Between the upper and lower beads of a desk abacus runs a bar that stops them, holds their 13 rods in line and shows the user which rod is the middle one. With depths from the frame's front edge and lengths from the middle, it fits side pieces with inner faces at ±136.5 mm and 6.5 mm thick, each with two through mortises 6.1 mm high by 3.6 mm deep, 1.2 mm corners, centred 9.75 and 15.75 mm back at the bar's mid-height; a central strut 21 mm wide, with a housing 6.6 mm high whose floor is 20 mm back; and 3 mm rods at 20.9 mm pitch, 4.5 mm back, gripped without glue, on which beads with 6 mm end faces slide. Fingers run along its front, beads push it with 50 N either way at any rod, and 2,000 are needed a year.

The strut's housing leads to a bar 6.5 mm thick with its rear edge 20 mm back. Its front edge lies 1 mm back, so the beads' 6 mm end faces land on wood. That makes it 19 mm deep.

Cherry is strong enough. Halfway between strut and side piece, 50 N gives 50 × 126 / 4 = 1,575 N·mm, about 14 MPa through a rod hole, and a bow of about 0.5 mm.

The strip is sawn to length and milled. Rod holes are 2.9 mm, 0.1 mm under the rods, so they grip when driven. Twin tenons, 3.5 × 6 mm with 1.2 mm corners, run 6.5 mm beyond each shoulder and fill the mortises, giving four long-grain glue faces at each end.

Vees 0.4 mm deep mark every rod but the middle one, which is found by its missing mark. The front edges are broken by 0.3 mm for the fingers.

CAD program (CadQuery, mm):

```python
"""Beam, its own front edge on y = 0; BEAM_Y, ROD_Y and TENON_YS count from the frame's front edge."""

import cadquery as cq

LENGTH = 286
WALL = 6.5
INSIDE_L = LENGTH - 2 * WALL
CORNER_R = 1.2  # corners of tenons and mortises
RODS, PITCH = 13, 20.9
ROD_Y = 4.5
BEAM_HOLE_D = 2.9  # the rods are driven tight into the beam
ROD_XS = [(i - RODS // 2) * PITCH for i in range(RODS)]
BEAM_T = 6.5
BEAM_Y = 1
BEAM_W = 19
BEAM_BREAK = 0.3  # on the front edges, which a finger runs along
TENON_W, TENON_T, TENON_YS = 3.5, 6, (9.75, 15.75)  # twin tenons run through each end
MARK_DEPTH = 0.4
MARK_XS = [x for x in ROD_XS if x]
FROM_FRONT = (True, False, False)

tenons = (
    cq.Workplane("XY", origin=(0, 0, BEAM_T / 2))
    .pushPoints([(0, y - BEAM_Y) for y in TENON_YS])
    .box(LENGTH, TENON_W, TENON_T)
    .edges("|X")
    .fillet(CORNER_R)
)

beam = (
    cq.Workplane("XY")
    .box(INSIDE_L, BEAM_W, BEAM_T, centered=FROM_FRONT)
    .edges("|X and <Y")
    .chamfer(BEAM_BREAK)
    .union(tenons)
    .faces(">Z")
    .workplane(origin=(0, 0, 0))
    .pushPoints([(x, ROD_Y - BEAM_Y) for x in ROD_XS])
    .hole(BEAM_HOLE_D)
)

marks = (
    cq.Workplane("XY")
    .pushPoints([(x, 0) for x in MARK_XS])
    .polygon(4, 2 * MARK_DEPTH)
    .extrude(BEAM_T)
)

result = beam.cut(marks)
```
